A small geared stepper drives a microscope's scanning stage through this gear and a straight rack of module 0.8, 20° and 4 mm thick. The motor gives 0.028 N m and at most 15 rpm, in 4,096 half steps a turn, and it runs warm; its shaft is 5 across and 10 long, with flats 3 apart over the last 6, and the rack lies 5 to 9 above the motor's face. Scanning runs at 5 mm/s, homing asks 2.2 N, steps should stay near 10 µm, and the motor can be shifted to set the mesh. Yearly need: 20.

Fifteen teeth give 37.7 mm a turn. Scanning then needs 8 rpm of the 15, a half step is 9.2 µm, and the force is 0.028 x 0.9/0.006 = 4.2 N against 2.2. More teeth would coarsen the step and cost force.

Below 17 teeth a standard profile is undercut. A shift of 0.2 module avoids that, as 15 teeth need 0.12.

The gear is 8 wide, from 3 to 11 above the motor's face, so the rack's 4 mm always lies inside it. The tooth force of 4.7 N gives about 5 MPa at the root.

It is printed solid in 0.1 mm layers with the tooth outline in their plane. PETG stands the warm shaft better than PLA. The bore has two flats that carry the torque, with 0.1 of room for epoxy, and its first 1 mm is round to pass over the shaft's full section.

CAD program (CadQuery, mm):

```python
"""Pinion. Origin: on its axis at the end toward the motor, 3 above the motor's face; +z points away from the motor."""

import math
import cadquery as cq

GAP = 0.2  # the round bore's clearance over the shaft, on diameter
LEAD_IN = 0.5
SHAFT_D = 5
FLATS = 3
MODULE, TEETH, SHIFT, PRESSURE, BACKLASH = 0.8, 15, 0.2, 20, 0.12
PINION_H, PINION_SKIRT, PINION_GLUE = 8, 1, 0.1

alpha, pitch_r = math.radians(PRESSURE), MODULE * TEETH / 2
base_r, tip_r, root_r = pitch_r * math.cos(alpha), pitch_r + MODULE * (1 + SHIFT), pitch_r - MODULE * (1.25 - SHIFT)
thick = MODULE * (math.pi / 2 + 2 * SHIFT * math.tan(alpha)) - BACKLASH


def polar(r, turn):
    return r * math.cos(turn), r * math.sin(turn)


def middle(k):
    """The angle of tooth k's centre line."""
    return math.radians(90 + 360 * k / TEETH)


def flank(r, side, k):
    pressure = math.acos(min(base_r / r, 1))
    return polar(r, middle(k) + side * (thick / (2 * pitch_r) + math.tan(alpha) - alpha - math.tan(pressure) + pressure))


foot_r = max(base_r, root_r)
radii = [foot_r + (tip_r - foot_r) * i / 4 for i in range(5)]

profile = cq.Workplane("XY").moveTo(*flank(root_r, -1, 0))
for k in range(TEETH):
    profile = (
        profile.lineTo(*flank(foot_r, -1, k))
        .spline([flank(r, -1, k) for r in radii[1:]], includeCurrent=True)
        .threePointArc(polar(tip_r, middle(k)), flank(tip_r, 1, k))
        .spline([flank(r, 1, k) for r in radii[-2::-1]], includeCurrent=True)
        .lineTo(*flank(root_r, 1, k))
        .threePointArc(polar(root_r, middle(k + 0.5)), flank(root_r, -1, k + 1))
    )
gear = profile.close().extrude(PINION_H)

# the flatted bore that is glued to the shaft
shaft = (
    cq.Workplane("XY")
    .circle((SHAFT_D + PINION_GLUE) / 2)
    .extrude(PINION_H)
    .intersect(
        cq.Workplane("XY").box(2 * SHAFT_D, FLATS + PINION_GLUE, PINION_H, centered=(True, True, False))
    )
)

# the round bore at the motor's end, with its lead-in
bore_r = (SHAFT_D + GAP) / 2
skirt = (
    cq.Workplane("XZ")
    .polyline([
        (0, 0),
        (bore_r + LEAD_IN, 0),
        (bore_r, LEAD_IN),
        (bore_r, PINION_SKIRT),
        (0, PINION_SKIRT),
    ])
    .close()
    .revolve(360, (0, 0, 0), (0, 1, 0))
)

result = gear.cut(shaft).cut(skirt)
```
